A pool cleaner needs air high in its frame so that it turns foot down under water, and this piece is one half of a sealed float that fills a window in the ASA frame. With x along the machine, z up from the floor and y = 0 on the middle plane, the window's walls lie 1.85 mm inside the lines that join (-21, 153), (-68, 153), (-75, 72) and (-60, 58), with its corners rounded to 0.75, 16.15, 8.15 and 0.75 mm in that order; a rib 1 mm high runs round them, 3 mm wide at its crest and 4 mm at its foot, centred on y = 0. The half lies on the +y side, where the frame is 18 mm wide at x = -14 and 26 mm at x = -80, meets its opposite half at y = 0, and should hold about 35 cm³ of air at 2.5 m depth in chlorinated water and sun, 50,000 times a year.

The half is an open ASA shell, injection moulded, because ASA stands sun and can be both cemented to the frame and welded to the other half.

Its outside follows the window with 0.2 mm of play. A step round its open edge seats on the frame's rib, so the two halves close on the rib and can't leave the window. Inside the edge a recess, 1.5 mm deep, takes a tongue on the other half, which lines the two up and carries the weld.

The side walls, drafted inside and out, thicken from 3.3 mm at the step to about 3.7 mm at the face, and the face is 2.8 mm. At 2.5 m the face, spanning 34 mm at most, sees about 0.5 · 0.025 · 34² / 2.8² = 1.8 MPa.

The face stands 2.2 mm proud of the frame with a 1.9 mm rounded edge. The mould parts under that edge, and the walls are drafted 0.7 degrees.

The model, in build123d:

```python
"""Nose float far."""

import math
from build123d import *

SIDE_DRAFT = math.tan(math.radians(0.7))
DIRECTOR_H, DIRECTOR_W = 0.4, 0.7  # the ridge that an ultrasonic weld melts away; pieces are drawn standing on it
PAD_H = 34
PLATE_T = 3.1
BAND = 3.7
BAND_REACH = 36
TRAP_H, TRAP_HALF = 1, 1.5  # the rib that the floats close on
R_MIN = 2.6
POD_ROOT, POD_NOSE, POD_CHIN, POD_HEEL = (-21, 153), (-68, 153, 18), (-75, 72, 10), (-60, 58, R_MIN)
NOSE_CELL = [(*POD_ROOT, R_MIN), POD_NOSE, POD_CHIN, POD_HEEL]
POD_SIDE = ((-80, 26), (-14, 18))  # (x, half width)
LOOP_FLARE = ((70, 18), (110, 21), (138, 29))
COVER_PROUD, COVER_EDGE = 2.2, 1.9
COVER_PLAY, COVER_WALL, COVER_FACE = 0.2, 3.2, 2.8
COVER_NIP = 0.1  # by which the welded halves pinch the frame's rib
TONGUE_T, TONGUE_H = 1.1, 1.5


def cell_face(corners, inset, y, least=0.6):
    """A cell of the frame, set in from its middle lines, in the plane at y."""
    points, radii = [], []
    for before, (x, z, r), after in zip([corners[-1], *corners], corners, [*corners[1:], corners[0]]):
        come, go = Vector(x - before[0], z - before[1]).normalized(), Vector(after[0] - x, after[1] - z).normalized()
        points.append(Vector(x, z) + Vector(-come.Y - go.Y, come.X + go.X) * inset / (1 + come.dot(go)))
        radii.append(max(r - inset * math.copysign(1, come.cross(go).Z), least))
    with BuildSketch(Plane.XZ.offset(-y)) as cell:
        with BuildLine():
            FilletPolyline(*points, radius=radii, close=True)
        make_face()
    return cell.sketch


def cell_body(corners, *levels, least=0.6):
    """A cell drawn through levels (y, inset)."""
    with BuildPart() as part:
        loft([cell_face(corners, inset, y, least) for y, inset in levels], ruled=True)
    return part.part


def front_width(less=0.0):
    """The front of the frame as seen from above."""
    (x0, w0), (x1, w1) = POD_SIDE
    with BuildPart() as part:
        with BuildSketch(Plane.XY.offset(PAD_H + PLATE_T / 2)):
            with BuildLine():
                flare = [(x, w - less) for x, w in LOOP_FLARE]
                Polyline((x0, 0), (x0, w0 - less), (x1, w1 - less), flare[0])
                ThreePointArc(*flare)
                Polyline(flare[-1], (200, flare[-1][1]), (200, 0))
                mirror(about=Plane.XZ)
            make_face()
        extrude(amount=200)
    return part.part


cell = NOSE_CELL
width = front_width
side = 1

outer, reach = BAND / 2 + COVER_PLAY, BAND_REACH
inner, lean = outer + COVER_WALL, SIDE_DRAFT * reach
with BuildPart() as room:
    add(cell_body(cell, (-side * 2 * TONGUE_H, inner), (side * reach, inner + lean), least=1.5))
    add(width(COVER_FACE - COVER_PROUD), mode=Mode.INTERSECT)
with BuildPart() as part:
    seam = DIRECTOR_H * (side < 0)
    step = TRAP_HALF - COVER_PLAY / 2 + (seam - COVER_NIP) * (side < 0)
    add(cell_body(cell, (-seam, outer + TRAP_H), (side * step, outer + TRAP_H), (side * (step + TRAP_H / 2), outer), (side * reach, outer - lean), least=COVER_EDGE + 0.6))
    add(width(-COVER_PROUD), mode=Mode.INTERSECT)
    fillet(faces().sort_by(Axis.Y)[-(side > 0)].edges(), COVER_EDGE)
    if side < 0:
        add(cell_body(cell, (-1, inner - TONGUE_T), (TONGUE_H - seam, inner - TONGUE_T), least=1.9))
        middle, foot, tip = inner - TONGUE_T / 2, TONGUE_H - seam, 0.1
        add(cell_body(cell, (foot, middle - DIRECTOR_W / 2), (TONGUE_H, middle - tip), least=1.75))
        add(cell_body(cell, (foot, middle + DIRECTOR_W / 2), (TONGUE_H, middle + tip), least=1.65), mode=Mode.SUBTRACT)
    else:
        add(cell_body(cell, (-1, inner - TONGUE_T - 0.04), (TONGUE_H, inner - TONGUE_T - 0.04), least=1.9), mode=Mode.SUBTRACT)
    add(room.part, mode=Mode.SUBTRACT)

result = part.part
```
